- Stands at the rear end of a scissor lift's frame. It steadies the free end of the lead screw and carries the stops for the lift's lowest position.
- Measure from the middle of its underside, which rests on a 20 mm wide cross bar with two upright M6 threads, 27 mm to each side.
- The lead screw's axis runs level, 22 mm up. Its 10 mm journal turns in a flanged plastic bush, 12 mm outside and 10 mm long, entered from the front.
- Two M8 stop screws face forward, 38 mm to each side at the same height. If the electronics fail, the slider can press on them with 3.2 kN in all, from the motor's peak and the deck's weight.
- An end plate is screwed to the rear with two M5 screws, 50 mm to each side, also 22 mm up.
- Side rails leave 176 mm of width.
- Wet and gritty; 20 a year.

Everything meets on one level line 22 mm above the cross bar: bush, stops and end plate. A plain block of 6061-T6, 120 x 20 x 36 mm, takes them all, and milling it from bar needs no tooling.

The bush's 12 mm seat is reamed right through. The M8 threads enter from the front, 12 mm deep, and the M5 threads from the rear, 11.5 mm deep. They sit at 38 and 50 mm from the middle, so they pass each other inside the 20 mm thickness.

Two upright holes take the M6 screws into the cross bar. One is counterbored 6.5 mm for a cap screw; the other is plain, for a longer screw with its head on top.

The stops push 22 mm above the base, and the block would tip over its rear edge, 10 mm behind the screws. That puts 3,200 × 22 / 10 / 2 = 3.5 kN on each M6, about 175 MPa, which stainless screws carry.

The model, in build123d:

```python
"""Screw block. Steadies the lead screw's rear end in a flanged bush, and carries the lift's lower stops."""

from build123d import *

PITCH = {2: 0.4, 2.5: 0.45, 3: 0.5, 4: 0.7, 5: 0.8, 6: 1, 8: 1.25}  # ISO 261, coarse
CLEAR = {2: 2.4, 3: 3.4, 4: 4.5, 5: 5.5, 6: 6.6, 8: 9}  # ISO 273, medium
HEAD = {2: 3.8, 3: 5.5, 4: 7, 5: 8.5, 6: 10, 8: 13}  # ISO 4762
RAIL_H = 44
STOP_X = 38
BUSH_D = 12
BAR_T = 20
END_SCREW_X = 50
BLOCK_W, BLOCK_H, BLOCK_SCREW_X = 120, 36, 27
UP, DOWN = (Align.CENTER, Align.CENTER, Align.MIN), (Align.CENTER, Align.CENTER, Align.MAX)
X = Vector(1, 0, 0)
Y = Vector(0, 1, 0)


def frame(at, z, x=None):
    """A place whose z points along the given direction."""
    return Location(Plane(origin=at, x_dir=x or (Y if abs(Vector(z).X) > 0.9 else X), z_dir=z))


def holes(places, d, depth, lead=0):
    """Plain holes; each place's z points out of the metal."""
    with Locations(*places):
        Cylinder(d / 2, depth, align=DOWN, mode=Mode.SUBTRACT)
        if lead:
            Cone(d / 2, d / 2 + lead, lead, align=DOWN, mode=Mode.SUBTRACT)


def tapped(places, d, depth, pitch=None):
    """Blind threads, drilled two pitches deeper."""
    pitch = pitch or PITCH[d]
    holes(places, d, depth)
    holes(places, d - pitch, depth + 2 * pitch)


def counterbored(places, d, depth, sunk):
    holes(places, CLEAR[d], depth)
    holes(places, HEAD[d] + 1, sunk)


with BuildPart() as block:
    Box(BLOCK_W, BAR_T, BLOCK_H, align=UP)
    holes([frame((0, BAR_T / 2, RAIL_H / 2), Y)], BUSH_D, BAR_T, 0.5)
    counterbored([Pos(-BLOCK_SCREW_X, 0, BLOCK_H)], 6, BLOCK_H, 6.5)
    holes([Pos(BLOCK_SCREW_X, 0, BLOCK_H)], CLEAR[6], BLOCK_H)
    tapped([frame((s * END_SCREW_X, -BAR_T / 2, RAIL_H / 2), -Y) for s in (1, -1)], 5, 11.5)
    tapped([frame((s * STOP_X, BAR_T / 2, RAIL_H / 2), Y) for s in (1, -1)], 8, 12)

result = block.part
```
